- The rear lining of a double-walled cabinet in which cans of solvent stand. Liquid spilt on the shelves runs down it.
- Dimensions from the cabinet's centre (x), front (y) and underside (z).
- Inner sides: faces at x = ±504, reaching back to y = 430.8.
- Sump below: rear wall's inner face at y = 419.8, side walls' inner faces at x = ±503, rim at z = 95, floor at z = 41. Spills must end up in it.
- Inner roof: its rear wall touches this part at y = 418.8, up to z = 1,620.
- Outer back: front face at y = 458.8. At least 38 mm of air must stay between the two.
- Two spacers are welded to the rear face.
- The cans inside should meet no edges. 3,000 a year.

Spills decide the lower edge. If the sheet stopped at the sump's rim, liquid could creep into the joint, so a 20 mm foot hangs down inside the sump's rear wall and drips fall into the tray. The foot is 1,004 mm wide, 1 mm clear of the sump's wall at each end.

Above the rim the sheet is 1,008 mm wide, with 12 mm flanges folded to the rear. They lie against the inner sides for welding, and the face toward the cans stays smooth. The top edge is level with the roof's wall at z = 1,620.

It is 1 mm DC01, laser-cut and folded, then powder coated with the body. Its rear face stands at y = 419.8, which leaves 39 mm of air, or 38 mm behind the sump's 1 mm wall. The flanges reach back to y = 430.8, as the inner sides do, so only 28 mm is left at their edges. Like the spacers, they are joints that stand in the air space; the 38 mm is kept between the walls themselves.

The model, in CadQuery:

```python
"""Inner back. Here y = 0 is its front face, at y = 418.8 in the cabinet; x and z are the cabinet's."""

import cadquery as cq

WIDTH = 1090
HEIGHT = 1650
JAMB = 42
SILL = 82
SHEET = 1
AIR = 39  # between the skins, so that 38 is left behind the sump's wall
STOP, LAP, LIP = 13, 20, 12  # door stop, foot, weld flanges
BEND = 2 * SHEET
DOOR_T = AIR + 2 * SHEET
X_OPEN = WIDTH / 2 - JAMB
X_IN = X_OPEN + SHEET
Z_ROOF = HEIGHT - DOOR_T
Z_SUMP = SILL + STOP
Z_LINING = Z_ROOF + LIP - SHEET

# Sheet folded square, with an inside radius of one thickness
hollow = (
    cq.Workplane("XY", origin=(0, SHEET, Z_SUMP))
    .box(2 * X_OPEN, LIP - SHEET, Z_LINING - Z_SUMP, centered=(True, False, False))
    .edges("|Z and <Y")
    .fillet(SHEET)
)
back = (
    cq.Workplane("XY", origin=(0, 0, Z_SUMP))
    .box(2 * X_IN, LIP, Z_LINING - Z_SUMP, centered=(True, False, False))
    .edges("|Z and <Y")
    .fillet(BEND)
    .cut(hollow)
)

flange = cq.Workplane("XY", origin=(0, 0, Z_SUMP - LAP)).box(
    2 * (X_IN - BEND), SHEET, LAP, centered=(True, False, False)
)

result = back.union(flange)
```
